Front cap of a stepper motor, 3,000 a year. Datum: the stator's front face, on the axis; distances run forwards.

- Stator: 56.4 mm square, bore 33.00 mm. Coil heads and their insulator stand out 4.6 mm, from 17.6 mm off the axis to an octagon, 22.5 mm off the axis at its flats and 24.35 mm at its corners. The rotor's face lies 2 mm inside the bore, and its air gap is only 0.08 mm.
- Front bearing: 22 mm diameter, from 1 to 8 mm; a spring washer ahead of it needs 0.7 mm.
- Shaft: 8 mm thick, ending in a 6.35 mm journal at 31.6 mm.
- Mounting to NEMA 23: pilot 38.1 x 1.6 mm, shaft 20.6 mm beyond the face, M4 screws on a 47.14 mm square. They enter from behind, where the stator's corners are recessed by a 4.5 mm radius.
- Four M3 tie screws pass the stator on the diagonals, 25.6 mm off the axis. Their heads must not stand above the mounting face.
- A screwdriver must be able to prise the motor off its seat.
- Torque: 1.2 N m.

The 0.08 mm air gap governs this part. Four ribs on the bearing boss end in a spigot of 32.98 mm, which centres in the stator's bore with 0.01 mm a side. Spigot, stator face and bearing seat are cut in one set-up. The spigot is 1.5 mm long and stays 0.5 mm clear of the rotor.

A shaft standing 20.6 mm out puts the mounting face at 11 mm. The bearing seat is 8.7 mm deep for bearing and washer. Round its boss, a room 7 mm deep clears the coil heads by 2.4 mm. The octagon's corners set its width: with flats 22.9 mm off the axis and a 3 mm corner radius, the drafted room would reach only 24.28 mm off the axis at the heads' full height, and bite 0.08 mm into the insulator. So its flats lie at 23.1 mm and its corners have a 2 mm radius; it reaches 24.58 mm there, which leaves 0.2 mm. Between the room and the tie screws' holes 0.8 mm of wall remains.

In front is a plate 5 mm thick with full corners for the M4 screws. Behind it the corners are cut back as on the stator, so the heads have room. Counterbores of 6 x 3.4 mm sink the tie screws. A blind notch, 6.4 mm wide, takes the screwdriver.

Die-cast A380 gives boss, ribs and room in one shot; only the end faces, fits and screw holes are machined.

The part in CadQuery (millimetres):

```python
"""Motor flange."""

import math
import cadquery as cq

LEAD_IN, BREAK = 0.5, 0.3  # chamfers at fits, and at other edges
FIT = 0.02  # comes off a pilot
STOCK = 0.4  # on the machined faces of die castings
CAST_R = 0.4  # on their outer edges
CLEAR = {2.2: 2.5, 2.5: 2.9, 3: 3.4, 4: 4.5}
MOTOR_SIDE = 56.4
NEMA_PITCH = 47.14
NEMA_PILOT = (38.1, 1.6)
RECESS_R, SHOULDER_R, FLANGE_R = 4.5, 1.5, 3
FLANGE_LONG = 11
FLANGE_PLATE = 5
STACK_LONG = 32
FLANGE_SEAT, FLANGE_NOTCH = (54, 0.8), (11, 6.4, 2.5, 2.6)  # notch: height, width, depth, reach
STATOR_BORE = 33
ROTOR_HALF = 13
ROTOR_MAGNET = (9, 30, 2)
MOTOR_BEARING, SPACER = (8, 22, 7), (8.05, 11.5, 3)
WAVE = (16, 21.6, 0.7)
BEARING_OFF = ROTOR_MAGNET[2] / 2 + ROTOR_HALF + SPACER[2]  # from the rotor's middle to each bearing
BEARING_SUNK = BEARING_OFF + MOTOR_BEARING[2] - STACK_LONG / 2  # from the stack's face to a bearing's far face
FRONT_SEAT = BEARING_SUNK + WAVE[2]
CAP_YOKE = 23.1  # flats of the room; with its corner radius of 2 it clears the insulator's corners
CAP_SPIGOT = 1.5
CAP_BOSS = 27
CAP_RIB = 4
CAP_HOLE = 15
FLANGE_ROOM = 7
EAR_CORE, EAR_AT = 3.6, (24.2, 15.2)
TIE_AT = 25.6
TIE_SINK = (6, 3.4)


def cut_corners(points):
    """(radius, z) along a turned outline given as (diameter, z) or (diameter, z, chamfer)."""
    spots, out = [cq.Vector(p[0] / 2, p[1]) for p in points], []
    for k, (p, here) in enumerate(zip(points, spots)):
        beside = (spots[k - 1], spots[(k + 1) % len(spots)])
        out += [here + (q - here).normalized() * p[2] for q in beside] if len(p) > 2 else [here]
    return [(p.x, p.y) for p in out]


def turned(points):
    """The outline revolved about z."""
    return cq.Workplane("XZ").polyline(cut_corners(points)).close().revolve(360, (0, 0), (0, 1))


def square_pattern(pitch):
    return [(x, y) for x in (-pitch / 2, pitch / 2) for y in (-pitch / 2, pitch / 2)]


def bores(spots, diameter, z0, z1):
    """Plain holes along z, as tools to subtract."""
    return cq.Workplane("XY", origin=(0, 0, z0)).pushPoints(spots).circle(diameter / 2).extrude(z1 - z0)


def cores(spots, diameter, mouth, floor, draft):
    """Tapered pins from the mouth to the floor."""
    deep = abs(floor - mouth)
    pin = cq.Solid.makeCone(
        diameter / 2,
        diameter / 2 - deep * math.tan(math.radians(draft)),
        deep,
        cq.Vector(0, 0, mouth),
        cq.Vector(0, 0, floor - mouth),
    )
    return cq.Workplane("XY").pushPoints(spots).eachpoint(lambda loc: pin.moved(loc))


def drafted(sketch, start, end, angle):
    """A sketch extruded from one level to another, narrowing by the draft angle."""
    return cq.Workplane("XY", origin=(0, 0, start)).placeSketch(sketch).extrude(end - start, taper=angle)


def edges_at(z):
    """Selects the level edges at z within the motor's outline."""
    reach = MOTOR_SIDE / 2 + 1
    return cq.selectors.BoxSelector((-reach, -reach, z - 0.01), (reach, reach, z + 0.01), boundingbox=True)


def motor_outline(grow=0):
    """The motor's section: a square whose corners are recessed round the mounting screws."""
    side, recess = MOTOR_SIDE + 2 * grow, 4 * RECESS_R - 2 * grow
    inner = NEMA_PITCH / 2
    return (
        cq.Sketch()
        .rect(side, side)
        .push(square_pattern(NEMA_PITCH + 2 * RECESS_R))
        .rect(recess, recess, mode="s")
        .reset()
        .vertices(">X or <X or >Y or <Y")
        .fillet(SHOULDER_R + grow)
        .reset()
        .vertices(cq.selectors.BoxSelector((-inner, -inner, -1), (inner, inner, 1)))
        .fillet(RECESS_R - grow)
        .reset()
    )


def slab(side, radius):
    return cq.Sketch().rect(side, side).vertices().fillet(radius).reset()


def octagon(apothem, radius):
    side = 2 * apothem
    return cq.Sketch().rect(side, side).rect(side, side, angle=45, mode="i").vertices().fillet(radius).reset()


EARS = [(sx * a, sy * b) for a, b in (EAR_AT, EAR_AT[::-1]) for sx in (-1, 1) for sy in (-1, 1)]
TIES = square_pattern(TIE_AT * math.sqrt(2))


def bearing_boss():
    """The bearing boss at its root, with its ribs along x and y; their ends centre in the stator's bore."""
    long = STATOR_BORE + 4 * STOCK
    return (
        cq.Sketch()
        .circle(CAP_BOSS / 2)
        .rect(long, CAP_RIB)
        .rect(CAP_RIB, long)
        .clean()
        .vertices()
        .fillet(1)
        .reset()
    )


def cap_seats(seat):
    """What is machined from a motor cap, whose stack face lies at z = 0: that face, the spigot and a bearing seat of this depth."""
    spigot, bearing, top = STATOR_BORE - FIT, MOTOR_BEARING[1], CAP_SPIGOT + 1
    return turned([(0, -seat), (bearing, -seat), (bearing, CAP_SPIGOT, LEAD_IN), (spigot, CAP_SPIGOT, BREAK), (spigot, 0), (2 * MOTOR_SIDE, 0), (2 * MOTOR_SIDE, top), (0, top)])


def flange_notch():
    high, wide, deep, reach = FLANGE_NOTCH
    return (
        cq.Workplane("XY", origin=(MOTOR_SIDE / 2, high, -FLANGE_LONG - STOCK))
        .rect(2 * reach, wide + 0.2)
        .extrude(deep + STOCK, taper=3)
    )


def cast_motor_flange():
    """Drawn with its stack face at z = 0, looking up: z runs rearwards, so the brief's forward distances are negative here."""
    rim, tip, nose = FLANGE_SEAT[1] - FLANGE_LONG, CAP_SPIGOT + STOCK, -FLANGE_LONG - NEMA_PILOT[1] - STOCK
    boss = drafted(bearing_boss(), -FLANGE_ROOM, tip, 2).rotate((0, 0, 0), (0, 0, 1), 45)
    return (
        cq.Workplane("XY", origin=(0, 0, rim))
        .rect(2 * MOTOR_SIDE, 2 * MOTOR_SIDE)
        .extrude(FLANGE_PLATE - FLANGE_SEAT[1])
        .union(drafted(motor_outline(0.1), rim, STOCK, 1))
        .edges(edges_at(FLANGE_PLATE - FLANGE_LONG))
        .fillet(0.6)
        .intersect(drafted(slab(MOTOR_SIDE + 0.2, FLANGE_R), rim, STOCK, 1))
        .edges(edges_at(rim))
        .fillet(CAST_R)
        .union(drafted(slab(FLANGE_SEAT[0], FLANGE_R), rim, -FLANGE_LONG - STOCK, 5))
        .union(cores([(0, 0)], NEMA_PILOT[0] + 3 * STOCK, rim, nose, 3))
        .cut(drafted(octagon(CAP_YOKE, 2), STOCK, -FLANGE_ROOM, 3))
        .union(boss)
        .edges(edges_at(-FLANGE_ROOM))
        .fillet(0.9)
        .cut(cores([(0, 0)], MOTOR_BEARING[1] - STOCK, tip, STOCK - FRONT_SEAT, 3))
        .edges(edges_at(STOCK - FRONT_SEAT))
        .fillet(0.6)
        .cut(cores([(0, 0)], CAP_HOLE, STOCK - FRONT_SEAT, nose, 4))
        .cut(cores(EARS, EAR_CORE, STOCK, -FLANGE_ROOM, 3))
        .cut(flange_notch())
    )


face, nose, pilot = -FLANGE_LONG, -FLANGE_LONG - NEMA_PILOT[1], NEMA_PILOT[0] - FIT
result = (
    cast_motor_flange()
    .cut(cap_seats(FRONT_SEAT))
    .cut(turned([(0, nose), (pilot, nose, LEAD_IN), (pilot, face), (2 * MOTOR_SIDE, face), (2 * MOTOR_SIDE, nose - 1), (0, nose - 1)]))
    .cut(bores(square_pattern(NEMA_PITCH), CLEAR[4], face, 0))
    .cut(bores(TIES, CLEAR[3], face, 0))
    .cut(bores(TIES, TIE_SINK[0], face, face + TIE_SINK[1]))
)
```
